Two rod antennas stand on the left rear shoulder of an inspection robot's plastic shell, and a fairing must carry them and hide their leads; 60 a year, for a dusty floor with some splash. With x forward and y left of the camera mast's axis and z up from the floor, the shoulder slopes from y 268, z 508 up to y 194, z 592, and has screw holes at x -262, -150 and -62, set 50, 80 and 50 mm up the slope; the antennas, 70 g each, stand upright at x -235 and -193, y 238, with their seats at z 638, and each has a 15.9 mm thread 20 mm long, of which a 4 mm nut and 10 mm of plug need their share. The leads enter the shell 75 mm up the slope below the antennas, a tail fairing continues from x -281, screw washers on the deck reach y 170, and a trim strip starts at x 10, 84 mm up the slope.

The fairing is hollow for the plugs, and its screw bosses stand square to the slope while its antenna holes are upright, so a mould would need slides. For 60 a year I sinter it in PA12, then smooth and paint it.

It is a faceted shell with 3 mm walls, open toward the shoulder and toward the tail fairing. The antenna threads fix the roof: 20 mm less the nut's 4 and the plug's 10 leaves 6 mm, so the roof is thickened to 6 mm round both 16.2 mm holes. Under each thread about 76 mm of height remains above the slope for the plug and the bend of its lead.

Three 11 mm bosses come down to the shoulder, with 3.3 mm pilot holes 13 mm deep. The screws enter from inside the shell, so none can be seen or reached from outside. The front end is cut on a slant that stays clear of the trim. The flank has a shallow recess, 1 mm deep.

The model, in CadQuery:

```python
"""Pod left."""

import cadquery as cq

SHELL_R = 10
PRINT_WALL = 3
SHOULDER_Y, SHOULDER_Z = 268, 508
DECK_Y, DECK_Z = 194, 592
POD_Y, POD_TOP_Y, POD_Z, POD_SEAM_X, POD_PANEL = 262, (210, 260), 638, -281, (-268, -115, 526, 628)
POD_FRONT = ((-67, POD_TOP_Y[1], POD_Z), (-35, POD_Y, 515), (14, DECK_Y, DECK_Z))
ANTENNA_X = (-235, -193)
ANTENNA_Y = 238
ANTENNA_ROOF = 6
PILOT_D, BOSS_D = 3.3, 11  # for ST4.2 screws in plastic
POD_SEATS = [(-262, 50), (-150, 80), (-62, 50)]  # x along the shoulder, and rise up its slope


def shell_skin():
    """The deck and the left shoulder of the shell, where the pod sits."""
    return (
        cq.Workplane("YZ")
        .polyline([
            (0, SHOULDER_Z - 100),
            (SHOULDER_Y, SHOULDER_Z - 100),
            (SHOULDER_Y, SHOULDER_Z),
            (DECK_Y, DECK_Z),
            (0, DECK_Z),
        ])
        .close()
        .extrude(400, both=True)
        .edges(cq.selectors.NearestToPointSelector((0, DECK_Y, DECK_Z)))
        .fillet(SHELL_R)
    )


def pod_room():
    """The room inside the fairing, which runs on below the shoulder and behind the seam."""
    bottom = SHOULDER_Z - 40
    inner_lean = (POD_TOP_Y[0] - (DECK_Y - 4)) / (POD_Z - DECK_Z)
    outer_lean = (POD_TOP_Y[1] - POD_Y) / (POD_Z - POD_FRONT[1][2])
    room = (
        cq.Workplane("YZ", origin=(POD_SEAM_X - 20 + PRINT_WALL, 0, 0))
        .polyline([
            (POD_TOP_Y[0] - inner_lean * (POD_Z - bottom), bottom),
            (POD_TOP_Y[1] - outer_lean * (POD_Z - bottom), bottom),
            (POD_TOP_Y[1], POD_Z),
            (POD_TOP_Y[0], POD_Z),
        ])
        .close()
        .offset2D(-PRINT_WALL, "intersection")
        .extrude(500)
    )
    a, b, c = (cq.Vector(*p) for p in POD_FRONT)
    front = cq.Plane(origin=a, normal=(c - a).cross(b - a))
    return room.cut(cq.Workplane(front).workplane(offset=-PRINT_WALL).rect(1000, 1000).extrude(500))


def make_pod_left():
    """A hollow fairing on the left shoulder, cut off at the seam, with a boss over each screw."""
    shoulder = cq.Plane(
        origin=(0, SHOULDER_Y, SHOULDER_Z),
        xDir=(1, 0, 0),
        normal=(0, DECK_Z - SHOULDER_Z, SHOULDER_Y - DECK_Y),
    )
    seats = [(x, -rise) for x, rise in POD_SEATS]

    bosses = cq.Workplane(shoulder).workplane(offset=-1).pushPoints(seats).circle(BOSS_D / 2).extrude(71)
    for x in ANTENNA_X:
        bosses = bosses.union(
            cq.Workplane("XY", origin=(x, ANTENNA_Y, POD_Z - ANTENNA_ROOF)).circle(32).extrude(ANTENNA_ROOF + 1)
        )

    room = pod_room()
    part = room.shell(PRINT_WALL).union(room.intersect(bosses))
    part = part.cut(shell_skin())
    part = part.cut(cq.Workplane("YZ", origin=(POD_SEAM_X + 0.3, 0, 0)).rect(2000, 2000).extrude(-100))
    part = part.cut(cq.Workplane(shoulder).pushPoints(seats).circle(PILOT_D / 2).extrude(13))

    flank = cq.Plane(
        origin=(0, POD_Y, POD_FRONT[1][2]),
        xDir=(1, 0, 0),
        normal=(0, POD_FRONT[1][2] - POD_Z, POD_TOP_Y[1] - POD_Y),
    )
    x0, x1, z0, z1 = POD_PANEL
    panel = (
        cq.Workplane(flank)
        .center((x0 + x1) / 2, (z0 + z1) / 2 - POD_FRONT[1][2])
        .rect(x1 - x0, z1 - z0)
        .extrude(1, both=True)
        .edges(cq.selectors.ParallelDirSelector(flank.zDir))
        .fillet(3)
    )
    part = part.cut(panel)

    antennas = (
        cq.Workplane("XY", origin=(0, 0, POD_Z))
        .pushPoints([(x, ANTENNA_Y) for x in ANTENNA_X])
        .circle(16.2 / 2)  # N bulkhead
        .extrude(-ANTENNA_ROOF)
    )
    return part.cut(antennas)


result = make_pod_left()
```
